A boat's foil actuator swings between two supports that stand on the side walls of its trunk. Design one support to serve at either side. Datum: the swing axis.

- The support stands on a flat lid 70.4 mm below the axis. Under the lid is the edge of a 20 mm aluminium wall that can be tapped from above. At one end the lid stops 42 mm from the axis, and the wall 43 mm.
- Facing supports are 64.2 mm apart. The head of the pivot screw leaves 20.4 mm for thickness.
- A pressed-in bush, 14 mm outside and 15 long with a 20 mm flange, carries the 12 mm pivot screw.
- The actuator pushes and pulls 6.5 kN along the wall, shared by two supports, and swings 1 degree each way.
- Salt air under a hatch. It must come off from above.
- Four a year.

Each post takes 3.25 kN sideways at the top, so it is a short cantilever with a wide foot. I mill it from 6061 as a flat profile 20 mm thick, the same as the wall below, and anodise it. Being symmetrical, one shape serves all four places.

The column is 36 mm wide. At the top of the foot the moment is 3250 N x 50.4 mm, which gives 38 MPa, well under the alloy's 240. The round head leaves 11 mm of metal about the 14 mm bush bore.

The foot is 84 mm long and 20 high, with 9 mm holes 58 mm apart for M8 screws driven from above. That spread keeps the tipping pull on the far screw to about 3.2 kN. The fillets between column and foot are 4.2 mm, which still lets the 13 mm screw heads sit flat.

CAD program (FreeCAD, mm):

```python
"""Actuator post. Flat, about the trunnion."""

import math
import FreeCAD as App
import Part
from FreeCAD import Vector

PIVOT_Z = 1697
RAKE = 4
LEVER = 300
WALL_T = 20
TRUNK_TOP = 1922
TRUNNION_BUSH = (12, 14, 15, 20, 1, 0.8)
TRUNK_GASKET, TRUNK_LID_T = (1, 0.85), 3  # free and squeezed: NBR-bound aramid fibre sheet
POST_FOOT, POST_W, POST_SCREW = (84, 20), 36, 29
SIDES = (1, -1)
LEVER_Z = PIVOT_Z + LEVER * math.cos(math.radians(RAKE))
TRUNK_LID_Z = TRUNK_TOP + TRUNK_GASKET[1] + TRUNK_LID_T  # its top


def line(a, b):
    return Part.LineSegment(Vector(*a), Vector(*b)).toShape()


def arc(a, b, c):
    return Part.Arc(Vector(*a), Vector(*b), Vector(*c)).toShape()


foot = TRUNK_LID_Z - LEVER_Z
top = foot + POST_FOOT[1]
w, f = POST_W / 2, POST_FOOT[0] / 2
r = 4.2
m = r * (1 - math.sqrt(0.5))

outline = Part.Wire([
    line((-f, foot), (f, foot)),
    line((f, foot), (f, top)),
    line((f, top), (w + r, top)),
    arc((w + r, top), (w + m, top + m), (w, top + r)),
    line((w, top + r), (w, 0)),
    arc((w, 0), (0, w), (-w, 0)),
    line((-w, 0), (-w, top + r)),
    arc((-w, top + r), (-w - m, top + m), (-w - r, top)),
    line((-w - r, top), (-f, top)),
    line((-f, top), (-f, foot)),
])
post = Part.Face(outline).extrude(Vector(0, 0, WALL_T))
post = post.cut(Part.makeCylinder(TRUNNION_BUSH[1] / 2, WALL_T))
for s in SIDES:
    post = post.cut(Part.makeCylinder(9 / 2, POST_FOOT[1], Vector(s * POST_SCREW, foot, WALL_T / 2), Vector(0, 1, 0)))

result = post
Part.show(result)
```
